Close the outer side of a rover's wheel gearbox and carry the outer bearings of its two shafts. Zero is the joint face, x outward; heights are from the pinion's axis, with the wheel axle 12.8 mm below.

The gears, 9.4 and 19.4 mm across their tips, reach x 4. Bearings lie from x 5 to 9: 4 x 9 on the pinion, 5 x 11 on the axle. A 7 mm hub runs out round the axle, and a drive hexagon starts at x 11.5. The inner case offers six screw holes, for 2.2 x 9.5 mm tapping screws, on a 14 mm radius about the wheel axle, at 50, 100 and 150° either side of vertical, and 2 mm dowels at 75°, which stand 4 mm out of the joint face. A wheel rim of 46 mm bore turns round all of it.

A wedged wheel loads the pinion's bearing with 420 N for seconds. Grease inside, grit outside. Twenty a year.

The two bearings must line up with their partners in the other half, or the gears run askew. So the cover is printed in PA12 with stock, and its joint face, dowel holes and bearing seats are then machined together. At twenty a year that costs less than a mould.

The wall follows the gears closely, 2.5 mm thick, with the chamber's floor 0.5 mm beyond the teeth. Its farthest point from the wheel axle is 20.6 mm, inside the rim's 23.

The bearings are bonded into seats 0.05 mm oversize. On the pinion's seat 420 N spreads over 9 x 4 mm, or 12 MPa, which the nylon can bear. Bosses carry both seats out to x 10.5, 1 mm short of the hexagon, and five ribs tie the axle's boss to the wall.

The pinion's bore ends in a 1 mm floor that keeps grit out. The axle's is open at 8.4 mm for the hub, so there the bearing's own seal does the work.

CAD program (FreeCAD, mm):

```python
"""Portal cover. The joint face lies at x = 20 here, so every x is 20 more than in the brief; z = 0 is the pinion's axis."""

import FreeCAD as App
import Part
from FreeCAD import Vector
from math import acos, atan2, cos, hypot, pi, radians, sin

CLEAR = 2.5
SINK = 4.8
SCREW_LENGTH = 9.5
X = Vector(1, 0, 0)
SIDES = (1, -1)
PIN_D = 2
BREAK = 0.3
MODULE, PINION_TEETH, GEAR_TEETH = 0.8, 9, 23
SHAFT_BEARING = (5, 11, 4)
TIP_BEARING = (4, 9, 4)
BOND_GAP = 0.05
DOWEL_DEPTH = 4.5
DOWEL_BOSS = (5.6, 6)
DROP = MODULE * (PINION_TEETH + GEAR_TEETH) / 2
PORTAL_SPLIT = 20
PORTAL_END = 30.5
OUTER_SEAT = 25
CASE_WALL, CHAMBER_LOW, CHAMBER_TOP = 2.5, 10.3, 5.3
PORTAL_CIRCLE = 14
PORTAL_SCREWS = [Vector(PORTAL_SPLIT + 4, s * PORTAL_CIRCLE * sin(radians(a)), PORTAL_CIRCLE * cos(radians(a)) - DROP) for a in (50, 100, 150) for s in SIDES]
PORTAL_DOWELS = [Vector(PORTAL_SPLIT, s * PORTAL_CIRCLE * sin(radians(75)), PORTAL_CIRCLE * cos(radians(75)) - DROP) for s in SIDES]


def belt_line(circles):
    """Where a belt round circles (u, v, r), listed anticlockwise, meets each, lies midway on it, and leaves it."""
    normals = [atan2(b[1] - a[1], b[0] - a[0]) - acos((a[2] - b[2]) / hypot(b[0] - a[0], b[1] - a[1])) for a, b in zip(circles, [*circles[1:], circles[0]])]
    turns = [(on, on + (off - on) % (2 * pi) / 2, off) for on, off in zip([normals[-1], *normals], normals)]
    return [[(u + r * cos(t), v + r * sin(t)) for t in angles] for (u, v, r), angles in zip(circles, turns)]


def belt(circles, start, end):
    """A solid from x = start to x = end, inside a belt round circles (y, z, r)."""
    arcs = [[Vector(start, y, z) for y, z in arc] for arc in belt_line(circles)]
    edges = []
    for arc, following in zip(arcs, [*arcs[1:], arcs[0]]):
        edges.append(Part.Arc(*arc).toShape())
        edges.append(Part.makeLine(arc[2], following[0]))
    return Part.Face(Part.Wire(edges)).extrude(X * (end - start))


def peg(d, at, way, length):
    return Part.makeCylinder(d / 2, length, at, way)


def bore(d, start, end, at=Vector(0, 0, 0)):
    return peg(d, at + X * start, X, end - start)


def seat(d, mouth, floor, at=Vector(0, 0, 0), gap=BOND_GAP):
    """A bearing's seat, with a lead-in at its mouth."""
    r, depth = (d + gap) / 2, floor - mouth
    place = at + X * mouth
    corners = [(0, 0), (r + BREAK, 0), (r, BREAK), (r, depth), (0, depth), (0, 0)]
    profile = Part.makePolygon([place + Vector(x, 0, radius) for radius, x in corners])
    return Part.Face(profile).revolve(place, X, 360)


def portal_outline(grow, start, end):
    return belt([(0, -DROP, CHAMBER_LOW + grow), (0, 0, CHAMBER_TOP + grow)], start, end)


cover = portal_outline(CASE_WALL, PORTAL_SPLIT, OUTER_SEAT + 1.5)
added = [belt([(0, -DROP, 7.8), (0, 0, 6.8)], OUTER_SEAT, PORTAL_END)]
for at in PORTAL_SCREWS:
    added.append(peg(5.2, at, -X, at.x - PORTAL_SPLIT))
for turn in (75, 125, 180, 235, 285):  # ribs between the screws
    corners = [(OUTER_SEAT + 1, 7), (PORTAL_END, 7), (OUTER_SEAT + 1, 12.6), (OUTER_SEAT + 1, 7)]
    rib = Part.Face(Part.makePolygon([Vector(x, -0.7, z) for x, z in corners])).extrude(Vector(0, 1.4, 0))
    rib.rotate(Vector(0, 0, 0), X, turn)
    rib.translate(Vector(0, 0, -DROP))
    added.append(rib)
for at in PORTAL_DOWELS:
    added.append(peg(DOWEL_BOSS[0], at, X, DOWEL_BOSS[1]))
cover = cover.multiFuse(added).removeSplitter()

shaft = Vector(0, 0, -DROP)
cuts = [seat(PIN_D, 0, DOWEL_DEPTH, at, gap=0) for at in PORTAL_DOWELS]
cuts.append(portal_outline(0, PORTAL_SPLIT, OUTER_SEAT - 0.5))
cuts.append(seat(SHAFT_BEARING[1], OUTER_SEAT - 0.5, OUTER_SEAT + SHAFT_BEARING[2], shaft))
cuts.append(seat(TIP_BEARING[1], OUTER_SEAT - 0.5, OUTER_SEAT + TIP_BEARING[2]))
cuts.append(bore(8.4, OUTER_SEAT, PORTAL_END, shaft))
cuts.append(bore(7, OUTER_SEAT, PORTAL_END - 1))
for at in PORTAL_SCREWS:
    cuts.append(peg(CLEAR, at, -X, SCREW_LENGTH))
    cuts.append(peg(SINK, at, X, 4))
for tool in cuts:
    cover = cover.cut(tool)

result = cover.removeSplitter()
Part.show(result)
```
